In a folding jib arm, a metal knuckle swings about a vertical pin at the end of a link. Its swing has to end softly, without metal striking metal.

- The link ends in a flat steel plate, 100 mm wide, whose face is 36.5 mm from the pin's axis.
- Fork plates above and below leave 100 mm of height between them.
- The knuckle is 98 mm high and has two round lobes of 32.5 mm radius: one round the pin, the other centred 80 mm from it. Between them it narrows to a waist 44 mm wide, which runs into the lobes with 15 mm radii.
- The swing must reach at least 90° to each side.
- The arm is swung by hand with up to 70 kg at its end. Bearing grease may reach the part.

Quantity: 60 a year.

Between the near lobe and the plate there are only 36.5 − 32.5 = 4 mm. A 3 mm pad fits there and leaves 1 mm free, so the knuckle doesn't rub as it turns.

At the end of its swing the far lobe comes round to the plate's edge. The pad is therefore as wide as the plate, 100 mm: its edge meets the knuckle at 101°, where the waist runs into the far lobe, while the bare steel corner would be struck at 104°. A pad that ended well inside the edge would let the steel touch first.

It is 80 mm high, 10 mm short of each fork plate, so there is room to place it. NBR stands up to grease. The shape is a flat rectangle with 4 mm corners, cut from sheet by laser with no die to pay for, and glued on.

CAD program (CadQuery, mm):

```python
"""Wide stop pad, drawn flat about its own centre: x is its width, y its height on the plate."""

import cadquery as cq

STOP_PAD_T = 3
WIDE_PAD = (100, 80)


result = (
    cq.Workplane("XY")
    .rect(*WIDE_PAD)
    .extrude(STOP_PAD_T)
    .edges("|Z")
    .fillet(4)
)
```
